Behind a cabinet post, a square M6 nut has to stay in place while a screw is driven from the front, and this part holds it there. The post is 0.7 to 1.6 mm thick with a 9.5 mm square hole; measured from that hole's centre, the next hole, with the same part in it, is 12.7 mm away in one direction. The nut is 11 mm square and 3.7 mm thick, with 0.7 mm corner radii, and needs 0.3 mm of float each way but must not spin. The 6 mm screw passes right through and out at the back, and an equipment ear is clamped over the post's front. Tightening pulls the nut toward the post with 2.5 kN and turns it with 1.5 N m. Fitting is from behind, by thumb, with at most 40 N, in dry rooms; 5 million are needed a year.

The part must be spring, pocket and hook at once, so it is one folded blank of 0.4 mm C45 strip, formed soft in a progressive die, then hardened, tumbled, zinc plated and baked.

The necks span 9.7 mm and press on the edges of the 9.5 mm hole. The lips span 12 mm and hook over them. The wings are 7.3 mm long to pass the hole; the walls behind keep 10.3 mm.

The groove is 1.9 mm wide, so the part can be tilted into a 1.6 mm post. On posts of about 1.2 mm and less, full load may crack the hooks, and the part is then used once.

The walls are at most 12.9 mm apart inside, too close for the nut's 15.0 mm corners to pass. Four tabs close the ends and bring the length to 12.6 mm, inside the 12.7 mm spacing. The 6.8 mm base hole gives the screw 0.4 mm each way. Inside radii are 0.6 mm, and wide reliefs part the tabs' folds from the flat base beside them. Their ends are round because the base is the spring.

The model, in CadQuery:

```python
"""Cage."""

from math import cos, radians, tan
import cadquery as cq

RACK_HOLE = 9.5
POST = 1.6
NECK_SPAN = RACK_HOLE + 0.2  # free: the wings spring against the hole's edges with 3 to 8 N; the hole sets this size
NECK_LEAN = 8
LIP_SPAN = 12
GROOVE = POST + 0.3  # room to tilt the cage in; the post's corners wedge in its folds, and the screw presses the lips down
STRIP = 0.4
BEND_R = 0.6  # 1.5 thicknesses at every fold
SEAT = 0.4  # the shoulder's flat; with its two folds it makes the cage 13.7 wide
CAGE_H = 8.3
BASE_HOLE_D = 6.8
WALL_L = 10.3
WALL_LEAN = 6
WING_L = 7.3
TAPER_Z = 4.4  # the wall narrows to the wing from this height on,
TAPER_RUN = 2.4  # over this length, taken at 45 degrees across the shoulder
TAB_SPAN = 12.4
TAB_PITCH = 8.3
TAB_W = 1.9
TAB_H = 2.8
TAB_LEAN = 2
TONGUE_R = 4
RELIEF_W = 1.2  # wide and round, as the base is the spring
MID = STRIP / 2
LIP_Z = CAGE_H - MID
SHOULDER_Z = LIP_Z - GROOVE - STRIP
SEAT_Y = NECK_SPAN / 2 + BEND_R
TAB_IN, TAB_OUT = (TAB_PITCH - TAB_W) / 2, (TAB_PITCH + TAB_W) / 2


def leaning(foot, z, lean):
    """The point at height z on a leg that leans outward from its foot."""
    return foot[0] + (z - foot[1]) * tan(radians(lean)), z


def setback(lean):
    """From the shoulder's flat to the corner of the middle line, at a leg that leans so far."""
    return (BEND_R + MID) * tan(radians(90 + lean) / 2)


WALL_TOP = (SEAT_Y + SEAT + setback(WALL_LEAN), SHOULDER_Z)
WALL_FOOT = leaning(WALL_TOP, MID, WALL_LEAN)
NECK_FOOT = (SEAT_Y - setback(NECK_LEAN), SHOULDER_Z)
TAB_FOOT = (TAB_SPAN / 2 - MID, MID)
WING_LINE = [(TAB_OUT, MID), WALL_FOOT, WALL_TOP, NECK_FOOT, leaning(NECK_FOOT, LIP_Z, NECK_LEAN), (LIP_SPAN / 2, LIP_Z)]
TAB_LINE = [(BASE_HOLE_D / 2, MID), TAB_FOOT, leaning(TAB_FOOT, TAB_H, TAB_LEAN)]
TAPER_START = leaning(WALL_FOOT, TAPER_Z, WALL_LEAN)


def folded(workplane, line):
    """The section of the strip along a middle line."""
    points = [cq.Vector(*p) for p in line]
    runs = [(b - a).normalized() for a, b in zip(points, points[1:])]
    radius = BEND_R + MID

    # Points on the middle line, each with its direction: the ends, and three for every fold
    stations = [(points[0], runs[0])]
    for corner, before, after in zip(points[1:], runs, runs[1:]):
        half_turn = before.getAngle(after) / 2
        reach = radius * tan(half_turn)
        inward = (after - before).normalized()
        stations += [
            (corner - before * reach, before),
            (corner + inward * (radius / cos(half_turn) - radius), (before + after).normalized()),
            (corner + after * reach, after),
        ]
    stations.append((points[-1], runs[-1]))

    left = [(p.x - d.y * MID, p.y + d.x * MID) for p, d in stations]
    right = [(p.x + d.y * MID, p.y - d.x * MID) for p, d in reversed(stations)]
    section = workplane.moveTo(*left[0])
    for side in (left, right):
        if side is right:
            section = section.lineTo(*side[0])
        for i in range(1, len(side) - 1, 3):
            section = section.lineTo(*side[i]).threePointArc(side[i + 1], side[i + 2])
        section = section.lineTo(*side[-1])
    return section.close()


# Wall and wing, narrowed across the shoulder
wing = folded(cq.Workplane("YZ"), WING_LINE).extrude(WALL_L / 2, both=True)
taper = (
    cq.Workplane(cq.Plane(origin=(0, *TAPER_START), xDir=(1, 0, 0), normal=(0, -1, -1)))
    .polyline([(WALL_L / 2, 0), (WALL_L / 2, CAGE_H), (WING_L / 2, CAGE_H), (WING_L / 2, TAPER_RUN)])
    .close()
    .extrude(CAGE_H, both=True)
)
wing = wing.cut(taper).cut(taper.mirror("YZ"))

# Tabs, then the other side
end_tab = folded(cq.Workplane("XZ", origin=(0, TAB_OUT, 0)), TAB_LINE).extrude(TAB_W + RELIEF_W / 2)
side = wing.union(end_tab).union(end_tab.mirror("YZ"))

# Base, with a round tongue at each end; then the reliefs and the hole
base = (
    cq.Workplane("XY")
    .rect(WALL_L, 2 * TAB_OUT)
    .extrude(STRIP)
    .union(cq.Workplane("XY").slot2D(TAB_SPAN, 2 * TONGUE_R).extrude(STRIP))
)
reliefs = (
    cq.Workplane("XY")
    .rarray(WALL_L + 2 * RELIEF_W, 2 * TAB_IN - RELIEF_W, 2, 2)
    .slot2D(2 * RELIEF_W, RELIEF_W)
    .extrude(CAGE_H)
)
hole = cq.Workplane("XY").circle(BASE_HOLE_D / 2).extrude(CAGE_H)

result = base.union(side).union(side.mirror("XZ")).cut(reliefs).cut(hole)
```
